A robot arm carries a UV-C lamp whose LEDs give off 20 W of heat. Design the body that holds and cools it, for ten robots a year.

The origin is the middle of its back; z points to the window.
- Back: a flat plate covers it, with M4 screws at (±43, 0) that reach 8 mm in.
- Front: a frame 100 × 40 mm with 10 mm corner radii, and four M2.5 screws at (±46, ±6) that reach 5 mm in.
- Behind the frame lies a stack 83.6 × 29.6 mm with 4 mm corner radii, 11.35 mm high when squeezed: pad, LED board, reflector, glass and gasket. M2 screws at x = −30, −11, 8 and 27, y = 0, hold the board and reach 4 mm in.
- Two fans, 30 mm square with holes 24 mm apart, blow in from the −y side at x = ±16.
- An 8 mm cable socket faces +y at x = 35; the fans' leads enter opposite. The board's leads drop at (35, 0).

The air is at most 35 °C. Keep it under 50 mm deep and light.

Beyond the pad, the heat should meet no joint on its way to the air, so holder and heat sink are one block of 6061-T6, milled in three set-ups. It is 100 × 40 × 42 mm and follows the frame's outline.

The front pocket is 84 × 30 mm and 11.35 mm deep, so the frame squeezes the stack as intended. From the back, eight slots 5 mm wide and 23 mm deep run right across, in two groups of four with 2 mm fins, and a 6 mm rib between the groups. The plate behind closes them into ducts. Beyond the fans' recesses they offer 8 × 51 × 36 = 14,700 mm². At 40 W/m²K the rise is 20 / (0.0147 × 40) = 34 K, to be tested.

The 7.65 mm left between slots and pocket spreads the heat and takes the M2 threads. A round recess 4 mm deep under each fan feeds four slots. The fan screws sit at z = 27, in the solid layer above the slots. One 8 mm cross hole at x = 35 serves socket and fan leads and meets the hole from the pocket. The outside is tumbled and painted black.

The model, in FreeCAD:

```python
"""UV housing."""

import FreeCAD as App
import Part
from FreeCAD import Vector

FINE_THREAD = 12  # M12 x 1; this part has none
PITCH = {2: 0.4, 2.5: 0.45, 3: 0.5, 4: 0.7, 5: 0.8, 6: 1, 8: 1.25, FINE_THREAD: 1}
TAP_DRILL = {2: 1.6, 2.5: 2.05, 3: 2.5, 4: 3.3, 5: 4.2, 6: 5, 8: 6.8, FINE_THREAD: 11}
FAN_PITCH = 105
BOARD = 1.6
UV_BOX = (100, 40, 42)
UV_R = 10
UV_POCKET, REFLECTOR, GLASS, UV_SCREWS, FIN_SLOT, FIN_PITCH, FIN_DEPTH, PLENUM = (84, 30), 6.35, 2, (46, 6), 5, 7, 23, (27, 4)
PAD_FITTED = 0.4
GASKET_FITTED = 1
X = Vector(1, 0, 0)
Y = Vector(0, 1, 0)
Z = Vector(0, 0, 1)


def four(x, y):
    return [(-x, -y), (x, -y), (-x, y), (x, y)]


def rounded_box(length, width, height, radius, z=0):
    """A box centred on the Z axis, with its upright edges rounded."""
    box = Part.makeBox(length, width, height, Vector(-length / 2, -width / 2, z))
    upright = [e for e in box.Edges if e.BoundBox.ZLength > height / 2]
    return box.makeFillet(radius, upright)


def half_section(points, at, along):
    """The section of a round piece, (radius, depth), with its axis through a point."""
    out = X.cross(along)
    corners = [at + out * r + along * depth for r, depth in points]
    return Part.Face(Part.makePolygon(corners + corners[:1]))


def bore(points, at, along):
    at = Vector(*at)
    return half_section(points, at, along).revolve(at, along, 360)


def plain(d, at, along, depth):
    r = d / 2
    return bore([(0, -0.2), (r, -0.2), (r, depth), (0, depth + 0.6 * r)], at, along)


def tapped(m, at, along, depth):
    r, wide, end = TAP_DRILL[m] / 2, m / 2, depth + 3 * PITCH[m]
    return bore([(0, -0.2), (wide, -0.2), (wide, depth), (r, depth), (r, end), (0, end + 0.6 * r)], at, along)


def reamed(d, at, along, depth):
    """A reamed hole right through."""
    r, end = d / 2, depth + 0.2
    return bore([(0, -0.2), (r, -0.2), (r, end), (0, end)], at, along)


def drill(piece, holes):
    """Cuts these holes into the piece."""
    for hole in holes:
        piece = piece.cut(hole)
    return piece


FANS = {120: (25, FAN_PITCH, 4), 30: (10, 24, 3)}  # depth, pitch and size of the screws
UV_FIXINGS = [(-43, 0), (43, 0)]
UV_FLOOR = UV_BOX[2] - PAD_FITTED - BOARD - REFLECTOR - GLASS - GASKET_FITTED
FIN_SLOTS = [side * (5.5 + FIN_PITCH * k) for side in (-1, 1) for k in range(4)]
UV_PORT, UV_LEAD, UV_FANS, LED_SCREWS = (35, 22), (35, 0), [(-16, 15.1), (16, 15.1)], [(x, 0) for x in (-30, -11, 8, 27)]  # each fan blows through four slots
UV_FAN_SCREWS = [(x + aside, z + FANS[30][1] / 2) for x, z in UV_FANS for aside in (-FANS[30][1] / 2, FANS[30][1] / 2)]
UV_BACK_HOLES = [tapped(4, (x, y, 0), Z, 10) for x, y in UV_FIXINGS]
UV_FRONT_HOLES = ([tapped(2.5, (x, y, UV_BOX[2]), -Z, 7) for x, y in four(*UV_SCREWS)] + [tapped(2, (x, y, UV_FLOOR), -Z, 5) for x, y in LED_SCREWS]
                  + [plain(8, (*UV_LEAD, UV_FLOOR), -Z, UV_FLOOR - UV_PORT[1])])
UV_PORT_HOLES = [reamed(8, (UV_PORT[0], UV_BOX[1] / 2, UV_PORT[1]), -Y, UV_BOX[1])]
UV_FAN_HOLES = [tapped(3, (x, -UV_BOX[1] / 2, z), Y, 7) for x, z in UV_FAN_SCREWS]


def make_uv_housing():
    housing = rounded_box(*UV_BOX, UV_R)
    housing = housing.cut(rounded_box(*UV_POCKET, 20, 4, UV_FLOOR))
    for x in FIN_SLOTS:
        housing = housing.cut(Part.makeBox(FIN_SLOT, UV_BOX[1], FIN_DEPTH, Vector(x - FIN_SLOT / 2, -UV_BOX[1] / 2, 0)))
    for x, z in UV_FANS:
        housing = housing.cut(Part.makeCylinder(PLENUM[0] / 2, PLENUM[1], Vector(x, -UV_BOX[1] / 2, z), Y))
    housing = drill(housing, UV_BACK_HOLES + UV_FRONT_HOLES + UV_PORT_HOLES + UV_FAN_HOLES)
    return housing.removeSplitter()


result = make_uv_housing()
Part.show(result)
```
